The part closes the rear of a small wooden drawer and carries the button that keeps the drawer from being pulled right out.

Interfaces, with heights from the drawer's running edge:
- Side walls 131 mm high, their inner faces 298 mm apart. Each has an upright housing 5 mm deep, cut to suit this part's thickness.
- The drawer bottom passes underneath, its upper face at 17 mm, and is nailed up into this part.
- The button turns on a 3 mm screw in the middle of the front face, at 108 mm. The screw enters 8 mm and must not come through.

Loads and numbers:
- The button brings a rearward push of 70 N near the top edge when the drawer reaches its stop.
- Contents weigh 5 kg.
- 120 a year.

I cut this from pine, 308 × 114 × 12 mm, with the grain running across the drawer. The length fills both housings, and the height runs from the drawer bottom to the top of the sides.

Twelve millimetres suits the button's screw: a 2 mm pilot 9 mm deep takes its 8 mm of thread and leaves 3 mm behind it. The pilot is 23 mm below the top edge. The push at the stop bends the board by 70 × 298 / 4 / (114 × 12² / 6) = 1.9 N/mm² along the grain, which pine carries easily. It is sawn square and drilled once. It stays unfinished, so the housings glue well.

The part in CadQuery (millimetres):

```python
"""Wing drawer back."""

import cadquery as cq

WING_WIDTH = 480
PLY = 6
STILE = 78
DRAWER_OPENING = (772, 905)
DRAWER_GAP, DRAWER_TOP_GAP = 1, 2  # the sides and the front swell upward
DRAWER_HEIGHT = DRAWER_OPENING[1] - DRAWER_OPENING[0] - DRAWER_TOP_GAP
DRAWER_WALL, DRAWER_GROOVE, BOTTOM_AT = 12, 5, 11
BUTTON_DROP = 23
PILOT = {3: 2, 4: 2.6}
BUTTON_PILOT = 9


def make_strip(long, wide, thick):
    """Anything that is only cut to size, with the middle of its face at the origin."""
    return cq.Workplane("XY").rect(long, wide).extrude(-thick)


opening = WING_WIDTH - 2 * STILE
drawer = opening - 2 * DRAWER_GAP

high = DRAWER_HEIGHT - BOTTOM_AT - PLY
back = (
    make_strip(drawer - 2 * (DRAWER_WALL - DRAWER_GROOVE), high, DRAWER_WALL)
    .faces(">Z")
    .workplane(origin=(0, 0, 0))
    .pushPoints([(0, high / 2 - BUTTON_DROP)])
    .hole(PILOT[3], BUTTON_PILOT)
)

result = back
```
